A robot's shin consists of two servos, knee and ankle, held side on. This part joins them on their output faces, which lie in one plane. It must fit both legs.

From the knee shaft, x forward and y up, in mm:

- Knee servo: x −10 to 30, y ±10. Holes for 2 mm tapping screws at (7, ±7), (19.5, ±7) and (26.5, 0).
- Ankle shaft at (22, −59); the same servo, turned to point up, with the same holes.
- Round each shaft stands a boss 12.7 across and 1.5 high. A 20 mm disc turns 4 mm above the servo's face.
- A shin cover is screwed on from the side with M2 screws at (31.5, −1) and (31.5, −20); its front begins at x = 34.8.
- Either servo may stall at 1.7 N m against the other.
- The part is powder-coated, 0.06 mm on each face; sizes here are bare.
- Quantity: 600 a year.

Both output faces lie in one plane, so the part can stay flat, and a flat plate turned over fits the other leg. It is laser-cut from 2 mm aluminium 5052-H32. That thickness gives the cover's two M2 threads five turns, and they are tapped straight into the plate.

The outline follows the two cases: a bar along the knee servo and a leg down the ankle servo, ending at x = 33.5, 1.3 mm behind the cover.

A 14 mm cut-out clears each boss. The plate begins 4 mm from each shaft, so these cut-outs are open at the edge, yet it still reaches the pair of screws beside each boss. Five screws then hold each servo. The heads of that pair, 1.7 mm high, pass under the disc with 0.2 mm to spare once the plate is coated, so the disc goes on after them.

The plate also has the hole pattern of a servo's rear face, which stays empty here.

CAD program (CadQuery, mm):

```python
"""Inner shin plate."""

import cadquery as cq

PLATE = 2
M2 = 2
M2_CLEAR = 2.2
SERVO_WIDTH = 20
HOLE_ROW, HOLE_BOSS, HOLE_NEAR, HOLE_MID, HOLE_SINGLE, HOLE_FAR = 7, 7, 12, 19.5, 26.5, 27
BOSS_PAIR, NEAR_PAIR, MID_PAIR, FAR_PAIR = ([(x, -HOLE_ROW), (x, HOLE_ROW)] for x in (HOLE_BOSS, HOLE_NEAR, HOLE_MID, HOLE_FAR))
TOP_HOLES, REAR_HOLES = MID_PAIR + [(HOLE_SINGLE, 0)], NEAR_PAIR + FAR_PAIR
BOSS_CLEAR = 14
ANKLE_X, ANKLE_Y = 22, -59
INNER_START = 4
SHIN_FRONT = 33.5
ARMOUR_SCREWS = [(31.5, -1), (31.5, -20)]
SHIN_BACK = ANKLE_X - SERVO_WIDTH / 2


def shin_holes(pattern):
    """A servo's screw pattern at the knee, and turned upright at the ankle."""
    return pattern + [(ANKLE_X - y, ANKLE_Y + x) for x, y in pattern]


def shin_plate(start, clear, pattern):
    """It has the holes of both faces of a servo; those that it doesn't use stay empty."""
    half, bottom = SERVO_WIDTH / 2, ANKLE_Y + start
    return (
        cq.Workplane("XY")
        .polyline([(start, half), (SHIN_FRONT, half), (SHIN_FRONT, bottom), (SHIN_BACK, bottom), (SHIN_BACK, -half), (start, -half)])
        .close()
        .extrude(PLATE)
        .edges("|Z and (<X or >X or <Y)")
        .fillet(1)
        .edges(cq.selectors.NearestToPointSelector((SHIN_BACK, -half, PLATE / 2)))
        .fillet(2)
        .faces(">Z")
        .workplane(origin=(0, 0, 0))
        .pushPoints([(0, 0), (ANKLE_X, ANKLE_Y)])
        .hole(clear)
        .pushPoints(shin_holes(pattern))
        .hole(M2_CLEAR)
        .pushPoints(ARMOUR_SCREWS)
        .hole(M2)
    )


result = shin_plate(INNER_START, BOSS_CLEAR, BOSS_PAIR + TOP_HOLES + REAR_HOLES)
```
